- Joins a router's gantry to one of its two Y guide shafts. All positions are in mm from the shaft's axis.
- It holds a long ball bush, 32 across and 80 long. The bush has two grooves for circlips; between the clips are 57.8.
- The gantry's cross plate lies on top, its underside 21.5 up, with holes for four M5 screws on a 38 square.
- A side angle lies 26.5 below. A limit switch stands 26.6 to the left, its screw heads 25.2, and the block runs past them.
- On the left shaft, a 3 mm spring pin, 12 long, trips the switches. It sits 5.5 below the axis at mid-length, and its tip must stand 31 out.
- Load: 230 N down, and about 8 N m each of pitching and yawing when the cutter is pushed fore and aft.
- Bushes are replaced during a ten-year life. Height must be right without shims.
- Make 1,600 a year, one pattern for both sides.

Bore and top face decide how the gantry sits, and there are no shims to correct them. The block is milled from 6061-T6, with the 32 mm H7 bore held in position from the top face.

It is 57.8 mm long, exactly the distance between the circlips. They bear on its end faces and hold the bush without glue or a press fit, so a worn one slides out. The bush stands out 11.1 mm at each end.

Above the bore there are only 5.5 mm of metal, too little for a thread. The four M5 holes therefore go down beside it, 19 mm from the axis and 12.5 mm deep. That makes the block 48 mm wide, with 2.5 mm outside the threads and 1.2 mm left to the switch's screw heads.

Below the bore the wall is 3.5 mm, which keeps the block 7 mm clear of the side angle. The lower edges have 8 mm chamfers.

The pin's hole takes 5 mm of its 12, so the tip stands 24 + 7 = 31 mm out. Both blocks have it; only the left one uses it.

CAD program (build123d, mm):

```python
"""Y block."""

from build123d import *

LEFT = (-1, 0, 0)
REAR = (0, 1, 0)
FRONT = (0, -1, 0)
PLATE_T = 15
GANTRY_Y = 435
Y_SHAFT_X = 170
Y_SHAFT_Z = 46.5
Y_BUSH_D = 32
Y_BUSH_SPAN = 61
BUSH_GROOVE = 1.6
BLOCK_W, BLOCK_Z, BLOCK_SCREW_PITCH = 48, 27, 38
CROSS_Z = 68
Y_DOG_Z = 41
BLOCK_L = Y_BUSH_SPAN - 2 * BUSH_GROOVE
HEAD_X = 113
X_SCREW_Y = 508
SADDLE_T = 40
X_DOG_Z = 295
SLIDE_Z = 251
SLIDE_REAR = 463
Z_DOG_X = -23
DOG_D = 3
DOG_SEAT = 5
PITCH = {2: 0.4, 3: 0.5, 4: 0.7, 5: 0.8, 6: 1, 8: 1.25}
CORE = {2: 1.6, 3: 2.5, 4: 3.3, 5: 4.2, 6: 5, 8: 6.8}
SIDES = (-1, 1)
ON = (Align.CENTER, Align.CENTER, Align.MIN)
UNDER = (Align.CENTER, Align.CENTER, Align.MAX)
FLIP = Rot(180, 0, 0)


def facing(way, points):
    """Places on a face that looks that way."""
    return [Plane(p, z_dir=way).location for p in points]


def grid(a, b):
    return [(i * a / 2, j * b / 2) for i in SIDES for j in SIDES]


def sunk(places, depth):
    return [p * Pos(0, 0, -depth) for p in places]


def behind(places, depth):
    """The far ends of through holes, looking the other way."""
    return [p * FLIP for p in sunk(places, depth)]


def on(piece_at, places):
    """Places in the coordinates of the piece that stands at piece_at."""
    return [piece_at.inverse() * p for p in places]


BLOCKS_AT = [Pos(s * Y_SHAFT_X, GANTRY_Y, Y_SHAFT_Z) for s in SIDES]
CROSS_AT = Pos(0, GANTRY_Y, CROSS_Z)
DOGS = [*facing(REAR, [(HEAD_X, X_SCREW_Y + SADDLE_T / 2, X_DOG_Z)]), *facing(LEFT, [(-Y_SHAFT_X - BLOCK_W / 2, GANTRY_Y, Y_DOG_Z)]),
        *facing(REAR, [(HEAD_X + Z_DOG_X, SLIDE_REAR, SLIDE_Z)])]
BLOCK_SCREWS = [CROSS_AT * Pos(s * Y_SHAFT_X + x, y, PLATE_T) for s in SIDES for x, y in grid(BLOCK_SCREW_PITCH, BLOCK_SCREW_PITCH)]


def bore(d, depth, places):
    with Locations(*places):
        Cylinder(d / 2, depth, align=UNDER, mode=Mode.SUBTRACT)


def seat(d, depth, places, lead=0.5):
    """A bore with a lead-in."""
    bore(d, depth, places)
    with Locations(*places):
        Cone(d / 2, d / 2 + lead, lead, align=UNDER, mode=Mode.SUBTRACT)


def drilled(d, depth, places):
    """A blind hole that ends in the drill's point."""
    bore(d, depth, places)
    with Locations(*behind(places, depth)):
        Cone(d / 2, 0, 0.3 * d, align=ON, mode=Mode.SUBTRACT)


def tapped(m, depth, places):
    drilled(CORE[m], depth + 2 * PITCH[m], places)
    bore(m, depth, places)


at = BLOCKS_AT[0]
with BuildPart() as block:
    with Locations((0, 0, BLOCK_Z - Y_SHAFT_Z)):
        Box(BLOCK_W, BLOCK_L, CROSS_Z - BLOCK_Z, align=ON)
    chamfer(block.edges().filter_by(Axis.Y).group_by(Axis.Z)[0], 8)
    seat(Y_BUSH_D, BLOCK_L, facing(FRONT, [(0, -BLOCK_L / 2, 0)]))  # LM20, H7
    tapped(5, 12.5, on(at, sunk(BLOCK_SCREWS[:4], PLATE_T)))
    drilled(DOG_D, DOG_SEAT + 0.5, on(at, [DOGS[1]]))

result = block.part
```
